A small robot tool turns control knobs with a fork on a driven hub. The gearmotor's own bearings shouldn't take side loads, so we want a bearing carrier in front of it.

It fixes to the face of a 9.53 mm aluminium bracket, 68 mm wide, which is the datum. The bracket has a 30 mm bore round the motor's shaft, so the 28.8 mm inner ring of a 6805 can turn flush with its face without rubbing. The hub has a 25 mm journal and runs in two 6805 bearings (25 × 37 × 7 mm). Its collar bears on the front bearing, 40 mm from the bracket. The hub's M5 set screw, 17.5 mm from the bracket, has to be tightened after assembly. The motor's shaft centres the hub.

The fork's tip is 168.5 mm from the bracket and may be pushed sideways with 50 N. Torque is 4 N m. Indoors, 60 a year.

Side load at a long overhang is the real task, so the bearings sit as far apart as the 40 mm allows, one flush with each end. Their middles are 33 mm apart, and the front one carries 50 × 165 / 33 = 250 N, little for a 6805.

The sleeve is turned from 6061-T6 bar. It is 44 mm outside, which leaves 3.5 mm round the bearings. Both seats are 36.99 mm for a light press, with shoulders down to 34 mm between them.

A 64 mm flange, 5 mm thick, takes three M3 screws on a 55 mm circle; the side push puts about 200 N on the worst. It has no locating spigot. The hub already sits on the motor's shaft and centres the sleeve before the screws are tightened, so the two can't fight. A 5.5 mm side hole lets the key reach the set screw.

The part in CadQuery (millimetres):

```python
"""Turner sleeve."""

import cadquery as cq

PLATE = 9.53
LEAD_IN = 0.5
GRIP = 0.005
CLEARANCE = {2.5: 2.9, 3: 3.4, 4: 4.5, 5: 5.5, 6: 6.6, 8: 9}
BEARINGS = {"6803": (17, 26, 5, 19.9), "6805": (25, 37, 7, 28.8), "6004": (20, 42, 12, 27), "6702": (15, 21, 4, 17), "MR128": (8, 12, 3.5, 9.4)}  # bore, outside, width, inner ring

TURNER_Y = 66
TURNER_SLEEVE_Y, TURNER_SLEEVE_L, TURNER_SLEEVE_FLANGE = TURNER_Y + PLATE, 40, 5  # its two bearings carry the fork
HUB_Y = TURNER_SLEEVE_Y + 1
HUB_SCREW_Z = 16.5


def make_turner_sleeve():
    """Its flange bears on z = 0; the hub, on the motor's shaft, centres it before its screws are tightened."""
    _, outside, width, _ = BEARINGS["6805"]
    seat, end = outside / 2 - GRIP, TURNER_SLEEVE_L
    profile = [
        (seat, LEAD_IN),
        (seat + LEAD_IN, 0),
        (32, 0),
        (32, TURNER_SLEEVE_FLANGE - LEAD_IN),
        (32 - LEAD_IN, TURNER_SLEEVE_FLANGE),
        (22, TURNER_SLEEVE_FLANGE),
        (22, end - LEAD_IN),
        (22 - LEAD_IN, end),
        (seat + LEAD_IN, end),
        (seat, end - LEAD_IN),
        (seat, end - width),
        (seat - 1.5, end - width),
        (seat - 1.5, width),
        (seat, width),
    ]
    sleeve = cq.Workplane("XZ").polyline(profile).close().revolve(360, (0, 0, 0), (0, 1, 0))
    flange_holes = (
        cq.Workplane("XY")
        .polarArray(55 / 2, 90, 360, 3)
        .circle(CLEARANCE[3] / 2)
        .extrude(TURNER_SLEEVE_FLANGE)
    )
    # the way to the hub's set screw
    screw_way = (
        cq.Workplane("YZ", origin=(22, 0, HUB_Y - TURNER_SLEEVE_Y + HUB_SCREW_Z))
        .circle(CLEARANCE[5] / 2)
        .extrude(-8)
    )
    return sleeve.cut(flange_holes).cut(screw_way)


result = make_turner_sleeve()
```
